- Holds a safety switch beside a service door. A tongue on the door enters the switch as the door shuts; if the switch shifts, the tongue misses.
- Datum: where the 1.5 mm steel side wall's inner face meets the plane of the shut door's inner face, level with the switch's middle. x runs away from the wall, y inward from the door, z up.
- Switch: 30 x 30 x 60 mm. Its near side is at x = 26.5, and it reaches from y = 20 to 80. Two M4 through-holes run along x, at y = 52, z = ±11. Wires enter at the y = 80 end.
- The tongue has 2 mm of play on each side.
- A door stop occupies the wall from z = -25 downward.
- The switch must be replaceable from inside the cabinet.
- Two per machine, 300 a year.

The switch has to stand 26.5 mm off the wall and stay within the tongue's 2 mm of play. A bracket welded to the wall cannot slip as a screwed one in slots could, so it is 2 mm DC01 steel, laser cut, bent and powder coated after welding.

Its section is a Z. A 20 mm leg lies on the wall, a web bridges the distance, and a 32 mm leg carries the switch. The two legs point opposite ways, so nothing covers the wall leg and a welding torch reaches it.

The seat runs from y = 32 to 64. It supports the switch on both sides of its screws and ends 16 mm before the wires.

Behind the seat only 24.5 mm remain to the wall, too little to hold a loose nut comfortably. Two 5.4 mm holes therefore take press-in M4 nuts, and the screws go in from the cabinet's side. The height of 38 mm leaves 6 mm to the door stop.

CAD program (CadQuery, mm):

```python
"""Switch bracket. The origin is the middle of the switch's mouth, 41.5 mm from the wall and 20 mm in from the door. Here y runs toward the door."""

import cadquery as cq

T = 1.5
T2 = 2
CLINCH_HOLE = {3: 4.2, 4: 5.4, 5: 6.4, 6: 8.7}
HALF = 325
INNER = HALF - T
INTERLOCK_X = -282
INTERLOCK_CASE = (30, 60)
INTERLOCK_SCREWS = (22, 32)

seat, wall, screws = -INTERLOCK_CASE[0] / 2, T2 - INNER - INTERLOCK_X, -INTERLOCK_SCREWS[1]
bend = screws + 20

# One face follows the line, and the metal lies to its left.
line = [(seat, screws - 12), (seat, bend), (wall, bend), (wall, screws + 38)]
other = [(x - T2, y) for x, y in (line[0], (seat, bend - T2), (wall, bend - T2), line[3])]

bracket = (
    cq.Workplane("XY")
    .polyline(line + other[::-1])
    .close()
    .extrude(INTERLOCK_SCREWS[0] / 2 + 8, both=True)
)
for corner, radius in ((line[1], 2 * T2), (other[1], T2), (line[2], T2), (other[2], 2 * T2)):
    bracket = bracket.edges("|Z").edges(cq.selectors.NearestToPointSelector((*corner, 0))).fillet(radius)

screw_holes = (
    cq.Workplane("YZ", origin=(seat, screws, 0))
    .rarray(1, INTERLOCK_SCREWS[0], 1, 2)
    .circle(CLINCH_HOLE[4] / 2)
    .extrude(-T2)
)

result = bracket.cut(screw_holes)
```
